A 76.2 mm stainless tube slides up and down through the roof of a robot's camera tower and has to be steadied and sealed there against hose water, with a side push of up to 150 N. Taking the roof's top face as zero, the roof is 1.9 mm thick with an 88.5 mm hole, and below it a 9.53 mm plate has an 88 mm bore and four M4 threads on a 102 mm circle, each under a 4.5 mm hole in the roof. When the mast is down, the camera's foot stops 6 mm above the roof. The carriage below carries the tube; its top face then lies 443 mm down, and it must meet a firm stop after rising 400 mm, against a lift that can push with 880 N. One per robot, 150 a year.

Steadying, sealing and stopping all happen round the same tube, so one turned sleeve does all three. Acetal slides on stainless steel without grease and does not scratch it.

The bore is 76.8 mm, which leaves 0.6 mm of play because the carriage already guides the tube. A groove just below the roof holds a 3.5 mm O-ring in 3.0 mm of depth; it wipes and seals the tube. Laid dry, the flange would let hose water creep under it or past the screws, and run down the 0.1 mm gap round the body. So the flange and the four screw heads are bedded in a butyl sealing paste that never sets. Little sticks to acetal, but the screws hold this joint shut, and the paste only has to fill it. They press out all but a film, so the flange keeps its height. Whoever takes the guide off beds it afresh.

The body is 87.8 mm outside, to centre in the plate's 88 mm bore, and reaches down to 43 mm. There the carriage meets it after exactly 400 mm. Inside its chamfers the ring-shaped end has about 900 mm², so 880 N presses with only 1 MPa.

Above the roof there are 6 mm. The flange takes 4 mm and the four M4 screws are countersunk, so the camera's foot clears it by 2 mm. At 116 mm the flange covers the screw circle and the edge of the roof's hole.

The model, in CadQuery:

```python
"""Mast guide."""

import cadquery as cq

P19 = 19.05
CLEAR = {3: 3.4, 4: 4.5, 5: 5.5, 6: 6.6, 8: 9, 10: 11, 12: 13.5, 16: 18}
TOWER_TOP = 1085
MAST_D = 76.2
LIFT_STROKE = 400
CARRIAGE_Z = 623
GUIDE_D = 88
GUIDE_PCD = 102

MAST_LOW = CARRIAGE_Z + P19

bore, end = MAST_D + 0.6, MAST_LOW + LIFT_STROKE - TOWER_TOP  # the carriage stops against its end
inner, outer = bore / 2, (GUIDE_D - 0.2) / 2
groove = (MAST_D + 6) / 2

# half section, (radius, z)
profile = [
    (inner, end + 1),
    (inner + 1, end),
    (outer - 1, end),
    (outer, end + 1),
    (outer, 0),
    (58, 0),
    (58, 3),
    (57, 4),
    (inner + 0.5, 4),
    (inner, 3.5),
    (inner, -3),
    (groove, -3),
    (groove, -7.6),
    (inner, -7.6),
]

result = (
    cq.Workplane("XZ")
    .polyline(profile)
    .close()
    .revolve(360, (0, 0), (0, 1))
    # flange and screw heads are bedded in butyl paste
    .faces(">Z")
    .workplane(origin=(0, 0, 4))
    .polarArray(GUIDE_PCD / 2, 0, 360, 4)
    .cskHole(CLEAR[4], 2.24 * 4, 90, depth=4)
)
```
